A wall-box breaker is switched by a finger on this piece, which turns 44 degrees on a 2 mm pin lying 4.5 mm behind a silver-painted face. It fills a window 18.3 mm wide and 24.8 mm high, centred on the pin, and at no angle may a 1 mm wire get past it. Behind the face it moves the end of a 1.2 mm wire link that lies parallel to the pin at 9.5 mm from it, 37 degrees above the rearward direction when off and 7 degrees below when on; this end runs from 1.3 to 10.7 mm right of the window's middle, the link leaves it at the 1.3 mm end, and it pushes with about 15 N. A return spring 3.7 mm across surrounds the pin from 7.2 mm left to 2.2 mm right of the middle. A rib of the case, 6.3 to 7.6 mm behind the pin and with its top 2.9 mm below it, stops the rocker at both ends of its swing. Yearly need: 100,000.

The window has to stay closed while the rocker swings, so the body is part of a drum round the pin. At a radius of 12.9 mm it passes the window's upper and lower edges with about 0.3 mm, at every angle. At 17.6 mm wide it leaves 0.35 to 0.4 mm at each side.

Two finger faces, 35 degrees apart, are cut into the drum. The skin is 1.3 mm and the side skirts 1.2 mm, so the inside is free for the spring.

The link pushes from one end of its wire. A single eye would let the wire tilt, so two cranks with a space between them hold it, both to the right of the spring. Their 1.35 mm holes sit in ends 3.8 mm across, which leaves 1.2 mm of plastic round the wire.

It is moulded in flame-retardant PC and painted silver. One slide carries the core pins for both the pivot and the link.

CAD program (build123d, mm):

```python
"""Rocker. Drawn at half throw, so that it leaves its mould along X.

X runs to the rear, Y up and Z to the right, from the pin's axis at the middle of the window's width.
"""

from math import atan2, cos, degrees, hypot, radians, sin, tan
from build123d import *

DRAFT = 0.5
MODULE = 11.35  # from the window's middle to the breaker's, on its right, from which CRANKS is measured
ROCKER_W, ROCKER_R, ROCKER_WALL = 17.6, 12.9, 1.3
CREASE, RISE = (-5, -3.7), 35  # where the two finger faces meet when off, from the pivot, and the angle between them
THROW = 44
ROCKER_BACK = 1.6
CRANK, CRANK_OFF, CRANK_W, CRANKS = 9.5, 37, 3.8, [(-8.8, -6.6), (-4.8, -3.4)]
PIN_RUN = 2.15
LINK_D = 1.2


def polar(length, angle, start=(0, 0)):
    return start[0] + length * cos(radians(angle)), start[1] + length * sin(radians(angle))


def bearing(a, b):
    """Distance and direction from a to b."""
    return hypot(b[0] - a[0], b[1] - a[1]), degrees(atan2(b[1] - a[1], b[0] - a[0]))


def turned(point, angle, about=(0, 0)):
    far, way = bearing((0, 0), point)
    return polar(far, way + angle, about)


def polygon(points):
    return Face(Wire.make_polygon(points))


def rectangle(x0, x1, y0, y1, radius=0):
    face = polygon([(x0, y0), (x1, y0), (x1, y1), (x0, y1)])
    return face.fillet_2d(radius, face.vertices()) if radius else face


def drafted(face, root, tip, mode=Mode.ADD, plane=Plane.XY, angle=DRAFT):
    """Extrudes a face from the height root to the height tip, narrowing on the way."""
    solid = Solid.extrude_taper(face, (0, 0, abs(tip - root)), angle)
    add(plane * Pos(Z=root) * (solid if tip > root else solid.mirror(Plane.XY)), mode=mode)


def rib(x0, x1, y0, y1, root, tip, mode=Mode.ADD, plane=Plane.XY):
    drafted(rectangle(*sorted((x0, x1)), *sorted((y0, y1))), root, tip, mode, plane)


def rod(at, d, z0, z1, mode=Mode.ADD, plane=Plane.XY):
    add(plane * Pos(*at, min(z0, z1)) * Solid.make_cylinder(d / 2, abs(z1 - z0)), mode=mode)


def outline(inset):
    with BuildSketch() as side:
        Circle(ROCKER_R - inset)
        crease = (CREASE[0] + inset, CREASE[1] + inset * tan(radians(RISE / 2)))
        notch = [(crease[0], -20), crease, polar(20, 90 + RISE, crease), (-25, -20)]
        Polygon(*[turned(p, -THROW / 2) for p in notch], align=None, mode=Mode.SUBTRACT)
        corners = side.vertices().filter_by(lambda v: v.X < 0).sort_by(Axis.Y)
        fillet(corners[1], 3 + inset)
        fillet([corners[0], corners[2]], 0.7)
    return side.sketch

half, inside = ROCKER_W / 2, ROCKER_R - ROCKER_WALL
pin = polar(CRANK, CRANK_OFF - THROW / 2)
with BuildPart() as rocker:
    extrude(outline(0), half, both=True)
    rib(-20, 20, -half, half, ROCKER_BACK, -20, Mode.INTERSECT, Plane.YZ)
    fillet(rocker.edges().filter_by(lambda e: min(abs(e.position_at(t).Z) for t in (0, 1)) > half - 0.5 and e.position_at(0.5).X < 1), 0.3)
    with BuildPart(mode=Mode.SUBTRACT):
        extrude(outline(ROCKER_WALL), half, both=True)
        extrude(polygon([(-0.3, 0.01 - inside), (3, -inside - 0.05), (3, inside + 0.05), (-0.3, inside - 0.01)]), half, both=True)
        rib(-20, 20, 1.2 - half, half - 1.2, 3, -20, Mode.INTERSECT, Plane.YZ)
    for way in (-1, 1):
        rod((0, 0), 5, way * (half - 1.15), way * (half - 0.05))
    with BuildSketch(mode=Mode.PRIVATE) as crank:
        Polygon((-8, -2.7), (0, -2.5), polar(CRANK_W / 2, -73, pin), polar(CRANK_W / 2, 88, pin), (-8, 4.8), align=None)
        with Locations(pin):
            Circle(CRANK_W / 2)
        add(outline(ROCKER_WALL / 2), mode=Mode.INTERSECT)
    for left, right in CRANKS:
        with BuildPart():
            extrude(crank.sketch, half)
            rib(-20, 20, left + MODULE, right + MODULE, -9, 12, Mode.INTERSECT, Plane.YZ)
    rod((0, 0), PIN_RUN, -half, half, Mode.SUBTRACT)
    rod(pin, LINK_D + 0.15, -half, half, Mode.SUBTRACT)

result = rocker.part
```
